- Supports and centres an optical encoder's circuit board on the rear of a motor, and keeps dirt from the optics.
- Datum: shaft axis and the housing's rear face, z = 0, with z rearward.
- Housing: recess 41 mm across and 1.7 mm deep. Three M2.5 threads lie on a 23.5 mm radius at 45°, 135° and 270°.
- Board: 56 mm across, 1.6 mm thick, underside at z = 5, with matching screw holes. It must not touch the housing's metal.
- A code disc 26 mm across turns between z = 1.3 and 2.3. Keep everything inside a 15 mm radius free.
- The surrounding cover starts at a 32 mm radius.
- Metal up to about 105 °C; vibration.
- 20,000 a year.

The holder must insulate, keep its size at 105 °C and centre two parts on each other. PPS-GF40 does all three, and one moulding replaces separate spacers and a shield.

A spigot 1.5 mm long enters the housing's recess, and a round nest with a 2 mm wall takes the board. The spigot has 0.08 mm of play a side and the nest 0.10 mm, so the board's centre can be off by about 0.18 mm at nominal sizes.

Three posts carry the board at z = 5 and let its screws pass through to the housing, which clamps board and holder together. Their holes taper from 3.2 mm for the mould's pins. The uneven screw angles mean that the board, right side up, fits only one way.

An inner wall from 18.5 mm radius rises to the board and closes off the optics, well clear of the disc's 13 mm radius. The parting lies at the seat face, so the mould opens along the axis.

CAD program (build123d, mm):

```python
"""Board holder. It centres the board, keeps it off the housing's metal and heat, and walls the optics in.

The housing's rear face, z = 0 in the brief, is z = 162 (ENCODER_Z) here; z points rearward in both.
"""

import math
from build123d import *

DRAFT = 1
LEAD_IN = 0.5
CLEAR = {2.5: 2.9, 3: 3.4, 4: 4.5, 6: 6.6}  # clearance holes by thread
ENCODER_Z = 162
CHAMBER_R, HOLDER_WALL, HOLDER_SPIGOT_L, HOLDER_PLAY = 18.5, 2, 1.5, 0.08
BOARD_Z = 167
BOARD_R = 28
BOARD_T = 1.6
POST_R = 23.5
POST_D = 6.5
POST_ANGLES = (45, 135, 270)


def turned(point, angle):
    c, s = math.cos(math.radians(angle)), math.sin(math.radians(angle))
    return (point[0] * c - point[1] * s, point[0] * s + point[1] * c)


def polar(radius, angle):
    return turned((radius, 0), angle)


POSTS = [polar(POST_R, a) for a in POST_ANGLES]


def mouth(r, z, way):
    """The chamfered mouth of a bore that runs from z in the direction way."""
    return [(r + LEAD_IN, z), (r, z + way * LEAD_IN)]


def nose(r, z, way):
    """The chamfered end of a round that runs from z in the direction way."""
    return [(r - LEAD_IN, z), (r, z + way * LEAD_IN)]


HOLDER_SEAT_R = CHAMBER_R + HOLDER_WALL


def section(points):
    """The half section of a round body."""
    with BuildSketch(Plane.XZ) as half:
        with BuildLine():
            Polyline(*[p[:2] for p in points], close=True)
        make_face()
        for r, z, radius in [p for p in points if len(p) == 3]:
            fillet(half.vertices().sort_by_distance((r, z, 0))[0], radius)
    return half.sketch


def core_pins(places, d, z, length):
    """Tapered pins of the rear die, from the level z forward."""
    with BuildPart() as pins:
        with BuildSketch(Plane.XY.offset(z)), Locations(*places):
            Circle(d / 2)
        extrude(amount=-length, taper=2)
    return pins.part


pilot, floor, nest = HOLDER_SEAT_R - HOLDER_PLAY, ENCODER_Z + HOLDER_WALL, BOARD_R + HOLDER_PLAY
foot, lip = ENCODER_Z - HOLDER_SPIGOT_L, BOARD_Z + BOARD_T
with BuildPart() as holder:
    revolve(section([(CHAMBER_R, ENCODER_Z), (CHAMBER_R + 0.05, foot), *nose(pilot, foot, 1), (pilot, ENCODER_Z), (nest + HOLDER_WALL, ENCODER_Z), (nest + HOLDER_WALL - 0.15, lip),
                     *mouth(nest + 0.05, lip, -1), (nest - 0.05, floor, 0.5), (HOLDER_SEAT_R, floor, 0.5), (HOLDER_SEAT_R - 0.1, BOARD_Z), (CHAMBER_R + 0.15, BOARD_Z)]), Axis.Z)
    with BuildSketch(Plane.XY.offset(floor)), Locations(*POSTS):
        Circle(POST_D / 2 + 0.2)
    extrude(amount=BOARD_Z - floor, taper=DRAFT)
    add(core_pins(POSTS, CLEAR[2.5] + 0.3, BOARD_Z, BOARD_Z - ENCODER_Z), mode=Mode.SUBTRACT)

result = holder.part
```
